Stair sensors on a floor robot use an infrared lamp and an eye, each at the top of its own black tube in the base. Each tube needs a stopper against dust.

Heights are from the base's underside:
- from 0 to 3.2 mm, a round hole of 5.7 mm;
- from 3.2 to 10 mm, a bore that narrows from 6.95 mm at the top to 6.8 mm;
- at 10 mm, a circuit board that is screwed down afterwards, with lamp or eye on the tube's axis.

The stopper must not touch the floor or stand proud, must pass infrared, and should hold back visible light. No tool or glue at assembly. Six per robot, 300,000 a year.

The stepped tube can hold the part by itself. I make a thimble with a 6.7 mm body and a 5.6 mm foot: the shoulder between them rests on the step at 3.2 mm, and the board closes the top at 10 mm. It drops in and needs no glue.

A body of 6.8 mm, exactly as long as its bore is deep, has no play: a thimble moulded slightly long keeps the board off its seat, and the screws then bend the board. So the body is 6.6 mm long and ends at 9.8 mm, 0.2 mm below the board.

Polycarbonate, dyed dark red, passes infrared and dims much of the visible light. At 300,000 a year it is moulded, parted on the shoulder.

The foot ends 0.2 mm inside the underside, so it does not stand proud, yet leaves almost no pocket for dust. The thimble is hollow from above. Light crosses only a flat end 1.2 mm thick, and the side walls are about as thick, 1.0 to 1.2 mm, which limits sink marks. Body and foot taper by 0.1 mm in radius away from the shoulder, for release from the mould; the foot's taper also eases it into its hole.

CAD program (FreeCAD, mm):

```python
"""Cliff lens. A thimble that shuts one tube; lamp and eye each have their own.

z = 0 is the ground under the robot; the base's underside, from which the brief measures, is at z = 10.
"""

import FreeCAD as App
import Part
from FreeCAD import Vector

FLOOR_Z = 10
FLOOR_T = 3.2  # thickness of the robot's base
FLOOR_TOP = FLOOR_Z + FLOOR_T
CLIFF_Z = 20
CLIFF_EYE_D = 5.6
CLIFF_LENS_D = 6.7


def spin(*corners):
    """Revolves a section (radius, height) about z."""
    points = [Vector(r, 0, z) for r, z in corners]
    section = Part.Face(Part.makePolygon(points + points[:1]))
    return section.revolve(Vector(0, 0, 0), Vector(0, 0, 1), 360)


foot, body = CLIFF_EYE_D / 2, CLIFF_LENS_D / 2
top = CLIFF_Z - 0.2  # play under the circuit board
lens = spin((0, FLOOR_Z + 0.2), (foot - 0.1, FLOOR_Z + 0.2), (foot, FLOOR_TOP), (body, FLOOR_TOP), (body - 0.1, top), (body - 1.1, top),
            (body - 1.2, FLOOR_TOP + 1.1), (foot - 1.1, FLOOR_TOP + 1.1), (foot - 1.2, FLOOR_Z + 1.4), (0, FLOOR_Z + 1.4))

result = lens
Part.show(result)
```
